A toy's AA cells lie in a moulded tray. At each end of the series one contact must touch a cell and carry its current to a soldered wire. The same part serves plus and minus.

Datum: the end of a 50.3 mm cell, and the tray's underside.
- Cell axis 8.5 mm above the datum; cells from 49.2 to 50.5 mm long, sprung from both ends.
- Push on the cell: at least 1 N with the shortest, at most 4 N with the longest. Cells drop in from above and must not catch.
- Slot through the tray: 5.6 mm wide, from 0.8 mm inside to 1.2 mm outside the cell's end. The bay's wall is 2.2 mm outside.
- Under the tray: 1.5 mm of height, and a plastic stud, 1.8 mm across, 7.4 mm inward.
- Current up to 1.5 A. 60,000 a year.

A single bent strip does all three jobs: spring, conductor and solder foot. It is stamped from 0.3 mm spring-hard stainless 301 and nickel plated, because bare stainless solders badly.

The leaf is 5 mm wide to pass the slot. It rises from the foot, leans 13 degrees toward the cell when free and 5 degrees when a 50.3 mm cell holds it, and turns back by 42 degrees at the top. That turned end guides a falling cell past the edge. On the free leaf it reaches 0.36 mm outside the end of a 50.3 mm cell, and 0.26 mm outside that of the longest. A cell further off centre can catch, and must first be pressed against one leaf; this is still to be tested. A longer end would meet the bay's wall, since the longest cell already presses it 2.18 mm out.

The free lean gives the push. Stamped to lean only 5 degrees, the leaf would just touch a 50.3 mm cell, with 0 N, and would stand 0.55 mm short of a 49.2 mm cell at each end. So the bend at the foot makes the free leaf lean 13 degrees, with the same straight part, 7.1 mm long. That sets the crest 1.04 mm further in.

Leaf and foot together give about 2.9 N/mm. So I estimate (1.04 - 0.55) x 2.9 = 1.4 N with the shortest cell and (1.04 + 0.1) x 2.9 = 3.3 N with the longest, still to be tested. At 3.3 N the root carries 3.3 x 8.65 = 29 N mm, and over 5 x 0.3² / 6 = 0.075 mm³ that is 380 MPa, far below the yield of spring-hard strip. The inside bend radius is 1.2 mm, four times the thickness, so the strip does not crack.

The foot widens to 7 mm round a 2 mm hole for the stud, whose end is melted over it. The steel path loses about 10 mV at 1.5 A.

CAD program (build123d, mm):

```python
"""End contact, drawn free, as it is stamped; a 50.3 mm cell presses its leaf back from 13 degrees to 5.

The foot's underside is z = 0, so the tray's underside is z = 0.3. The cell's end is at y = -0.57, and +y points inward along the cell.
"""

from functools import cache
from math import cos, radians, tan
from build123d import *

DRAFT = 1
BOX_WALL = 1.2
CELL_Z = 1.2
BAY_FLOOR = -6.1
TRAY_UNDER = BAY_FLOOR - BOX_WALL
STRIP = 0.3
STRIP_R = 1.2
LEAF_WIDE = 5
LEAF_LEAN = 5  # when a 50.3 mm cell holds the leaf; sets its length, so that the crest then meets the cell's axis
FREE_LEAN = 13  # as stamped
LEAF_BACK = 42
LEAF_TIP = 2.5
FOOT_LONG = 10
FOOT_NECK = 3.5
FOOT_EDGE = 1
STUD_HOLE = 2
STUD_AT = 6.8


def turned(*outline):
    """A solid of revolution about z from (radius, z) corners."""
    with BuildPart() as part:
        with BuildSketch(Plane.XZ):
            Polygon(*outline, align=None)
        revolve()
    return part.part


def oblong(x0, x1, y0, y1, radius=0):
    with BuildSketch() as sketch, Locations(((x0 + x1) / 2, (y0 + y1) / 2)):
        RectangleRounded(abs(x1 - x0), abs(y1 - y0), radius) if radius else Rectangle(abs(x1 - x0), abs(y1 - y0))
    return sketch.face()


def post(d, start, end, draft=DRAFT):
    """A round boss or core pin along z, d across at its end and wider at its start."""
    return turned((0, start), (d / 2 + abs(end - start) * tan(radians(draft)), start), (d / 2, end), (0, end))


def put(feature, *places, mode=Mode.ADD):
    """Adds a feature to the piece in hand, once at each place."""
    with Locations(*(places or [Location()])):
        add(feature, mode=mode)


def cut(feature, *places):
    put(feature, *places, mode=Mode.SUBTRACT)


FOOT_Z = TRAY_UNDER - STRIP
LEAF_MID = STRIP_R + STRIP / 2
LEAF_LONG = (CELL_Z - FOOT_Z - STRIP - STRIP_R) / cos(radians(LEAF_LEAN)) - 2 * LEAF_MID * tan(radians(LEAF_LEAN))


def leaf():
    """A spring leaf that rises from its foot, leans on the cell and turns back as a lead-in."""
    with BuildPart() as part:
        with BuildSketch(Plane.YZ):
            with BuildLine():
                flat = Line((FOOT_LONG, STRIP / 2), (0, STRIP / 2))
                knee = JernArc(flat @ 1, flat % 1, LEAF_MID, -90 - FREE_LEAN)
                stem = PolarLine(knee @ 1, LEAF_LONG, direction=knee % 1)
                crest = JernArc(stem @ 1, stem % 1, LEAF_MID, LEAF_BACK)
                PolarLine(crest @ 1, LEAF_TIP, direction=crest % 1)
            trace(line_width=STRIP)
        extrude(amount=LEAF_WIDE / 2, both=True)
    return part.part


def contact(xs):
    with BuildPart() as part:
        put(leaf(), *[(x, 0) for x in xs])
        extrude(oblong(xs[0] - LEAF_WIDE / 2 - FOOT_EDGE, xs[-1] + LEAF_WIDE / 2 + FOOT_EDGE, FOOT_NECK, FOOT_LONG), STRIP)
        cut(post(STUD_HOLE, 0, STRIP, 0), *[(x, STUD_AT) for x in xs])
    return part.part


@cache
def make_end_contact():
    return contact([0])


result = make_end_contact()
```
